An electronics box on a washing robot is closed by a lid with six screws. The joint between them must keep out spray and rain.

- The box rim has a groove 2.7 mm deep. Its inner edge measures 210.4 x 150.4 mm, with corners of about 10 mm; its outer edge 223.6 x 163.6 mm, corners about 17 mm.
- The lid is flat over the groove and comes down onto the rim.
- Box and lid are plastic, 5 mm thick at the rim, with up to 172 mm between screws. The seal must not bow them.
- It is opened for service and closed again.
- Outdoors, sun and frost.
- 40 a year.

Plastic rims with screws up to 172 mm apart cannot squeeze solid rubber evenly, so the seal is soft closed-cell EPDM foam. It stands weather and holds water back without soaking.

The groove fixes the squeezed height at 2.7 mm, however hard the screws are tightened. A 4 mm sheet is then compressed by a third, which also takes up some unevenness of the rim.

The ring is 5 mm wide, 222 x 162 mm outside and 212 x 152 mm inside, and lies in the middle of the 6.6 mm groove. The 0.8 mm free on each side gives the foam somewhere to bulge. It is one closed ring without a joint at the corners. Laser cutting from sheet needs no die, which 40 a year would hardly repay.

The model, in CadQuery:

```python
"""Lid gasket."""

import cadquery as cq

BOX_L = 210
BOX_W = 150
GASKET_W = 5
GASKET_T = 4


def rounded_block(length, width, radius):
    return (
        cq.Workplane("XY")
        .rect(length, width)
        .extrude(GASKET_T)
        .edges("|Z")
        .fillet(radius)
    )


def make_lid_gasket():
    outer = rounded_block(BOX_L + 2 * (GASKET_W + 1), BOX_W + 2 * (GASKET_W + 1), 11 + GASKET_W)
    inner = rounded_block(BOX_L + 2, BOX_W + 2, 11)
    return outer.cut(inner)


result = make_lid_gasket()
```
